A battery hatch on a robot's connector box is opened whenever the pack is changed, and must close to IP65 again each time. This part seals it.

Positions are from the hatch's centre.

- Hatch: flat painted steel, 4.76 thick, 98 x 108, corners R4.
- Plate under it: the same steel, with an opening of 77 x 87, corners R4.
- Four M4 screws at (±44, ±49) pass through the hatch into the plate. They leave a gap of 2.4 mm beside them. There are no screws between the corners, and the hatch must not bow open there. The tapped holes go right through the plate, and thread locker on the screws seals them.
- The battery and a circuit board pass through the opening.
- Splash water and traces of oil.
- Quantity: 400 a year.

With screws only at the corners, the seal has to be soft: a hard one would push the hatch outwards along its 98 and 108 mm sides. I take NBR sheet of 40 Shore A, which also stands oil. At 3 mm thick it is squeezed by 0.6 mm, or 20 %, in the 2.4 mm gap. That leaves some squeeze where the steel bows between the screws.

The outline follows the hatch and the window follows the plate's opening, so the whole 10.5 mm land seals and nothing catches the board. Holes of 4.5 mm clear the screws and keep 2.75 mm of rubber to the outer edges. The screws also hold the gasket in place, so it needs no glue. It can't seal their threads, so the screws need fresh thread locker each time the hatch is closed.

The part is flat, and a laser cuts it from sheet without a die.

The part in CadQuery (millimetres):

```python
"""Hatch gasket."""

import cadquery as cq

CLEARANCE = 4.5  # M4
GASKET_T = 3  # as cut
HATCH_W, HATCH_H, HATCH_LAND = 98, 108, 10.5  # the battery and its board come out on it


def hatch_outline(inset=0):
    return cq.Sketch().rect(HATCH_W - 2 * inset, HATCH_H - 2 * inset).vertices().fillet(4).reset()


gasket = (
    cq.Workplane("XY")
    .placeSketch(hatch_outline())
    .extrude(GASKET_T)
    .cut(cq.Workplane("XY").placeSketch(hatch_outline(HATCH_LAND)).extrude(GASKET_T))
)
screw_holes = (
    cq.Workplane("XY")
    .rarray(HATCH_W - 10, HATCH_H - 10, 2, 2)
    .circle(CLEARANCE / 2)
    .extrude(GASKET_T)
)
gasket = gasket.cut(screw_holes)

result = gasket
```
